Air at −70 to +100 kPa enters a hollow silicone finger through this part, which also fixes the finger's holder under a 1.5 mm tray floor; 480 a year, washed daily. Taking the floor's underside as datum, a G1/8 fitting comes through on the centre and reaches 4.5 mm down, and two M4 screws, 23 mm apart along the part's length, reach 5.5 mm. The holder, 27 x 44 mm, has its top no more than 6 mm below the datum, four M2.5 threads on 21 x 38 mm for screws with heads 1.4 mm high, and a pocket of 23.6 x 40.6 mm with 10.8 mm corners, in which the finger's flange must be pressed from 1 mm down; the finger's hollow root measures 14 x 31 mm with 6 mm corners, and no water may get in from above.

Three jobs are stacked in one piece of aluminium 6061-T6, milled from both sides and black anodised.

**Against the tray:** a raised pad, 23 x 36 mm and 2.5 mm high. The gap it leaves round itself takes the heads of the four corner screws. An O-ring of 13 x 1.5 mm lies round the port in a groove 1.15 mm deep, so the tray squeezes it by 23%.

**Against the holder:** a 2 mm flange, 26 x 43 mm, seats metal on metal. A 1 mm pilot below it centres the cap and presses the finger's flange by a fixed amount.

**Inside the finger:** a spigot of 14 x 31 mm, 5.5 mm long, backs up the soft root so that it cannot fold inwards and slip out.

The spigot also gives depth for threads. The M4 holes are drilled about 9.4 mm into a total of 11 mm and stay blind, so no air escapes along the screws. The G1/8 thread is 6.5 mm deep and goes on as an 8.8 mm bore.

The part in FreeCAD (millimetres):

```python
"""Ported cap. Closes the finger: a pad against the tray, a pilot into the collar and a spigot into the finger's root."""

import math
import FreeCAD as App
import Part
from FreeCAD import Vector

G18 = 9.73  # pipe thread G1/8
THREADS = {2.5: (0.45, 2.9), 4: (0.7, 4.5), 5: (0.8, 5.5), 6: (1, 6.6), G18: (0.907, 10.2)}
DRILL_POINT = 140
EDGE = 0.3  # broken edges
LEAD_IN = 0.5
FIT = 0.05  # play at each side of pilots
PAD_W, PAD_L, PAD_H = 23, 36, 2.5
CAP_W, CAP_L, CAP_R, CAP_T = 26, 43, 2.5, 2
COLLAR_TOP = -PAD_H - CAP_T
CAP_SCREW = 2.5
CAP_SCREW_X = 21
CAP_SCREW_Y = 38
MODULE_SCREW = 4
MODULE_SCREW_PITCH = 23
MODULE_TAP = 7.6
PORT, PORT_TAP = G18, 6.5  # the fitting goes through the tray's floor and seals on top of it
PILOT_H = 1
SPIGOT_END = -11
RING_BORE, RING_CORD = 13, 1.5  # O-ring round the port, between pad and tray
GROOVE_TRACK, GROOVE_W, GROOVE_DEPTH = RING_BORE + RING_CORD, 2, 1.15
NECK_W, NECK_L, NECK_R = 18, 35, 8
ROOT_FLANGE = 2
ROOT_ROOM = 0.8
ROOT_TOP = COLLAR_TOP - PILOT_H
FINGER_WALL = 2


def grid(x, y):
    return [(i * x / 2, j * y / 2) for j in (-1, 1) for i in (-1, 1)]


CAP_SCREWS = grid(CAP_SCREW_X, CAP_SCREW_Y)
MODULE_SCREWS = [(0, side * MODULE_SCREW_PITCH / 2) for side in (-1, 1)]
POCKET_OFFSET = ROOT_FLANGE + ROOT_ROOM


def tap_drill(d):
    return round(20 * (d - THREADS[d][0])) / 20


def drilled_depth(d, depth):
    """Depth of a blind tap hole to the drill's tip."""
    return depth + 1.5 * THREADS[d][0] + 0.1 + tap_drill(d) / 2 / math.tan(math.radians(DRILL_POINT / 2))


def blind_thread(d, depth):
    """The room of a blind tapped hole, down from z = 0."""
    r, tip = tap_drill(d) / 2, drilled_depth(d, depth)
    points = [(0, 0), (0, -tip), (r, r / math.tan(math.radians(DRILL_POINT / 2)) - tip), (r, -depth), (d / 2, -depth), (d / 2, 0), (0, 0)]
    profile = Part.Face(Part.makePolygon([Vector(x, 0, z) for x, z in points]))
    return profile.revolve(Vector(0, 0, 0), Vector(0, 0, 1), 360)


def neck_size(grow):
    """Width, length and corner radius of the finger's neck, grown all round."""
    return NECK_W + 2 * grow, NECK_L + 2 * grow, NECK_R + grow


def level(part, z):
    return [e for e in part.Edges if abs(e.BoundBox.ZMin - z) < 0.01 and abs(e.BoundBox.ZMax - z) < 0.01]


def slot(width, length, top, bottom):
    """Upright plate with round ends, long along y."""
    r, y = width / 2, (length - width) / 2
    outline = Part.Wire([
        Part.LineSegment(Vector(r, -y, top), Vector(r, y, top)).toShape(),
        Part.Arc(Vector(r, y, top), Vector(0, y + r, top), Vector(-r, y, top)).toShape(),
        Part.LineSegment(Vector(-r, y, top), Vector(-r, -y, top)).toShape(),
        Part.Arc(Vector(-r, -y, top), Vector(0, -y - r, top), Vector(r, -y, top)).toShape(),
    ])
    return Part.Face(outline).extrude(Vector(0, 0, bottom - top))


def rounded_block(width, length, radius, top, bottom):
    """Centred block with rounded upright edges."""
    block = Part.makeBox(width, length, top - bottom, Vector(-width / 2, -length / 2, bottom))
    return block.makeFillet(radius, [e for e in block.Edges if e.BoundBox.ZLength > 0.01])


def drill(radius, depth, x=0, y=0):
    """Cylinder down from z = 0."""
    return Part.makeCylinder(radius, depth, Vector(x, y, 0), Vector(0, 0, -1))


pad = slot(PAD_W, PAD_L, 0, -PAD_H)
plate = rounded_block(CAP_W, CAP_L, CAP_R, -PAD_H, COLLAR_TOP)
pilot = rounded_block(*neck_size(POCKET_OFFSET - FIT), COLLAR_TOP, ROOT_TOP)
pilot = pilot.makeChamfer(EDGE, level(pilot, ROOT_TOP))
spigot = rounded_block(*neck_size(-FINGER_WALL), ROOT_TOP, SPIGOT_END)
spigot = spigot.makeChamfer(LEAD_IN, level(spigot, SPIGOT_END))
cap = pad.multiFuse([plate, pilot, spigot]).removeSplitter()

through = 1 - SPIGOT_END
groove = drill((GROOVE_TRACK + GROOVE_W) / 2, GROOVE_DEPTH).cut(drill((GROOVE_TRACK - GROOVE_W) / 2, GROOVE_DEPTH))
cap = cap.cut(groove)
cap = cap.cut(drill(PORT / 2, PORT_TAP))
cap = cap.cut(drill(tap_drill(PORT) / 2, through))
for x, y in MODULE_SCREWS:
    cap = cap.cut(blind_thread(MODULE_SCREW, MODULE_TAP).translated(Vector(x, y, 0)))
for x, y in CAP_SCREWS:
    cap = cap.cut(drill(THREADS[CAP_SCREW][1] / 2, through, x, y))

result = cap
Part.show(result)
```
